- Job: holds a red stop button and a signal lamp on top of a robot's elbow.
- Datum: the housing's flat pad. The origin lies on its mid-line, level with the button and lamp; x sideways, y to the back.
- The pad reaches x = ±52 and from y = -68 to 26. Behind it the housing's back is a raw sand casting, round with a radius of 94 mm, and rises on the mid-line to 8 mm below the pad's face.
- Under the two devices it has a pocket 76 × 34 mm, 10 mm deep, centred on (-9, 0), with ways for their wires at (-30, 0) and (12, 0).
- Four M4 threads at x = ±40, y = -56 and -28.
- Button and lamp have M16 × 1 necks, heads 34 mm across, and nuts 8 mm high under the panel.
- Someone may hit the button with a fist: allow 200 N.
- Dust and splashes; 500 a year.

The wires fix where the devices go: two 16.4 mm holes, 42 mm apart, which leaves 8 mm between the heads. The pocket takes their nuts, so the plate can lie flat on the pad.

A blow on the button presses the plate against the pad on both sides of the pocket, so the sheet only has to bridge 34 mm. With 200 N in the middle and 50 mm of width helping, less the button's hole, the stress is 200 × 34 / 4 / 22 mm³, about 77 MPa in 2 mm DC01.

The plate is 100 mm wide and 102 mm long, set just inside the pad's edges at the front and sides. At the rear it runs past the pad and is bent down by 9.5 mm, which stiffens the free edge and turns its cut side away from hands. This edge ends 7.5 mm below the pad. Left straight, it would pass only 0.5 mm above the housing's round back; a sand casting can vary by more than that and hold the plate off the pad. So the edge has a notch in its middle, 40 mm wide and 2 mm deep, which leaves 2.5 mm.

Four 4.5 mm holes take the M4 screws. They all stand in front of the pocket, so under a dry plate splashes could creep in at the rear and run down the wires' ways. The plate is therefore screwed down on a 2 mm bead of neutral-curing silicone, laid all round the pocket. No screw holds the rear, so it is pressed flat by hand while the bead is wet. At x = -47 the pocket ends only 3 mm inside the plate's edge; what squeezes out there is wiped off. One blank with one bend is the cheapest way at this volume.

CAD program (CadQuery, mm):

```python
"""Switch plate. z = 0 is the pad's face; the origin lies 162 mm behind the button and lamp, so y here is the brief's y - 162."""

import cadquery as cq

SHEET = 2
SWITCH_PAD = (104, -230, -136, 317)  # width, front, rear, top
BUTTON_AT, LAMP_AT = (-30, -162), (12, -162)
SWITCH_FIX = ((-40, -218), (40, -218), (-40, -190), (40, -190))
clear = 4.5

wide, front, rear, _ = SWITCH_PAD
outer, inner = rear + 10, rear + 10 - SHEET
bend = outer - 2 * SHEET

plate = (
    cq.Workplane("YZ")
    .moveTo(outer, -7.5)
    .lineTo(outer, -SHEET)
    .tangentArcPoint((bend, SHEET), relative=False)
    .lineTo(front + 2, SHEET)
    .lineTo(front + 2, 0)
    .lineTo(bend, 0)
    .tangentArcPoint((inner, -SHEET), relative=False)
    .lineTo(inner, -7.5)
    .close()
    .extrude(wide / 2 - 2, both=True)
)

# a notch in the bent edge, 40 wide and 2 deep, clears the housing's raw round back
notch = cq.Workplane("XY").box(40, 4, 4).edges("|Y").fillet(1).translate((0, rear + 9, -7.5))
plate = plate.cut(notch)

plate = (
    plate.faces(">Z").workplane(origin=(0, 0, SHEET))
    .pushPoints([BUTTON_AT, LAMP_AT])
    .hole(2 * 8.2)
)

# the plate is screwed down on a bead of silicone round the pocket
plate = (
    plate.faces(">Z").workplane(origin=(0, 0, SHEET))
    .pushPoints(SWITCH_FIX)
    .hole(clear)
)

result = plate
```
